This part guides a pipette's row of pistons, which reaches 31.5 mm to either side and may tilt by no more than 0.03 mm there, and passes on a drive screw's push of 13 N through a flat land of Ø1.6. From its lower end, a plastic bar is moulded round the first 4.7 mm and must not pull off; a reamed bush, Ø3 and 32 long, covers 20.4 to 52.4 at rest while the part travels 15.7 up and 2.3 down; a return spring of 9 N pushes up on a washer whose top is at 58.2, and the screw's land meets the upper end at 60. It is autoclaved at 121 °C, and 5,000 are needed a year.

Tilt decides the diameter. At Ø2.98 the rod has 0.02 mm of play in the bush, and 0.02/32 × 31.5 = 0.02 mm at the end of the row. Turning alone does not hold that over 60 mm, so the rod is turned first and then ground centreless.

Two grooves of Ø2.3 do the fastening. The lower one, 1.2 mm wide and 2 mm from the end, fills with plastic and keys the bar. The upper one, 0.65 mm wide at 58.2 mm, takes an E-clip above the spring's washer. Even at the bottom of the travel the clip's washer stays 3 mm above the bush. The 9 N pull on 4.2 mm² is only 2 MPa.

Stainless 303 cuts cleanly in such narrow grooves. It resists steam less well than other grades, so it is passivated. A 0.3 mm chamfer leads the upper end through the bush.

CAD program (FreeCAD, mm):

```python
"""Pushrod."""

import FreeCAD as App
import Part
from FreeCAD import Vector

GUIDE, PUSHROD, PUSHROD_LENGTH = 3, 2.98, 60
GROOVE, CLIP_Z, CLIP_WIDTH, KEY_Z, KEY_WIDTH = 2.3, 58.2, 0.65, 2, 1.2


def make_ring(bore, outside, low, top):
    base = Vector(0, 0, low)
    return Part.makeCylinder(outside / 2, top - low, base).cut(Part.makeCylinder(bore / 2, top - low, base))


r = PUSHROD / 2
# the lower groove keys it in the bar, the upper takes an E-clip DIN 6799 2.3
rod = Part.makeCylinder(r, PUSHROD_LENGTH)
rod = rod.makeChamfer(0.3, [e for e in rod.Edges if e.CenterOfMass.z > PUSHROD_LENGTH - 0.01])
for z, width in ((KEY_Z, KEY_WIDTH), (CLIP_Z, CLIP_WIDTH)):
    rod = rod.cut(make_ring(GROOVE, GUIDE, z, z + width))

result = rod
Part.show(result)
```
